Between filter and fan, a robot vacuum's air passes through a tray with a lift-off cover. A leak here wastes suction. Design the seal between the two.
- The cover has a spigot, 3.4 mm deep, that enters the tray.
- Spigot outline, from the centre of its round part: radius 62.8, cut off at y -51.8 and 5.3, with a tail 47.6 wide that ends at y 29.8. Corner radii 2.8 and 1.8; 7.2 where the tail joins.
- The tray's wall stands 1.7 mm outside the spigot all round, with a chamfer at its mouth, 0.5 mm wide and 1.1 mm deep.
- Pressure across the joint: up to 1,200 Pa.
- Two light snap loops hold the cover, so the seal must not push it up.
- The owner opens it by hand at every filter cleaning.
- One per machine, 60,000 a year.

A gasket under the cover's plate would press against the snap loops for the whole life of the machine. This one works sideways instead: a ring round the spigot, squeezed by the tray's wall, with no steady lift on the cover.

It is firm, closed-cell foam. The shape is flat, so a steel-rule die cuts it from 3 mm sheet and no mould is needed. The inside follows the spigot exactly and is glued to the cover, so that the tray's wall can't drag the ring off when the owner opens it.

The ring is 2.1 mm wide in a gap of 1.7, a squeeze of 0.4/2.1 = 19 percent. That takes up moulding errors of up to 0.4 mm in the gap, along the two long straight sides and in the corners where the tail begins, and a hand can still push the cover home. At 3 mm high the ring stays 0.4 short of the spigot's end, so the spigot enters the chamfer first.

The foam then follows. The chamfer opens the gap to 1.7 + 0.5 = 2.2 mm, so the mouth takes the ring with 0.1 mm to spare, and the lowest 3 - 1.1 = 1.9 mm of the foam gets the full squeeze. A ring 2.4 mm wide would be squeezed by 29 percent, but it would catch on the tray's rim by 0.2 mm all round, where it can roll, or be pinched under the cover's plate and lift it.

The part in build123d (millimetres):

```python
"""Cover seal."""

from build123d import *

BIN_R = 66
BIN_Y = (-55, 8.5)
TRAY_HALF = 27
TRAY_END = 33
FOAM_T, RING_W, RING_GAP = 3, 2.1, 1.7  # the ring's height, its free width, which enters the tray's 2.2 mouth, and the gap that squeezes it


def both(*points):
    """Points on the +x side, each followed by its mirror image at -x."""
    return [(side * x, y) for x, y in points for side in (1, -1)]


ORIGIN = [(0, 0)]


def rectangle(x0, x1, y0, y1, r=0.0, places=ORIGIN):
    with BuildSketch() as shape:
        with Locations(*places), Locations(((x0 + x1) / 2, (y0 + y1) / 2)):
            RectangleRounded(x1 - x0, y1 - y0, r) if r > 0 else Rectangle(x1 - x0, y1 - y0)
    return shape.sketch


def bin_outline(grow=0.0, tray=False):
    with BuildSketch() as shape:
        Circle(BIN_R + grow)
        add(rectangle(-90, 90, BIN_Y[0] - grow, BIN_Y[1] + grow), mode=Mode.INTERSECT)
        fillet(shape.vertices(), 6 + grow)
        if tray:
            add(rectangle(-TRAY_HALF - grow, TRAY_HALF + grow, -10, TRAY_END + grow, 5 + grow))
            fillet([shape.vertices().sort_by_distance(at)[0] for at in both((TRAY_HALF + grow, BIN_Y[1] + grow))], 4 - grow)
    return shape.sketch


def prism(sketch, z0, z1, draft=0.0, at=None):
    """The sketch drawn from z0 to z1, narrowing that way by the draft; it has its own size at height `at`, or at z0."""
    solids = [Solid.extrude(Pos(Z=z0) * face, (0, 0, z1 - z0)) for face in sketch.faces()]
    if draft:
        neutral = Plane((0, 0, z0 if at is None else at), z_dir=(0, 0, z1 - z0))
        solids = [s.draft([f for f in s.faces() if f.bounding_box().size.Z > 0.01], neutral, draft) for s in solids]
    return solids


def pad(sketch, z0, z1, draft=0.0, at=None, mode=Mode.ADD, frames=(Location(),)):
    add([frame * solid for solid in prism(sketch, z0, z1, draft, at) for frame in frames], mode=mode)


TRAY_WALL = 1.5
wall = TRAY_WALL
tray = True

with BuildPart() as ring:
    pad(bin_outline(RING_W - RING_GAP - wall, tray) - bin_outline(-RING_GAP - wall, tray), 0, FOAM_T)

result = ring.part
```
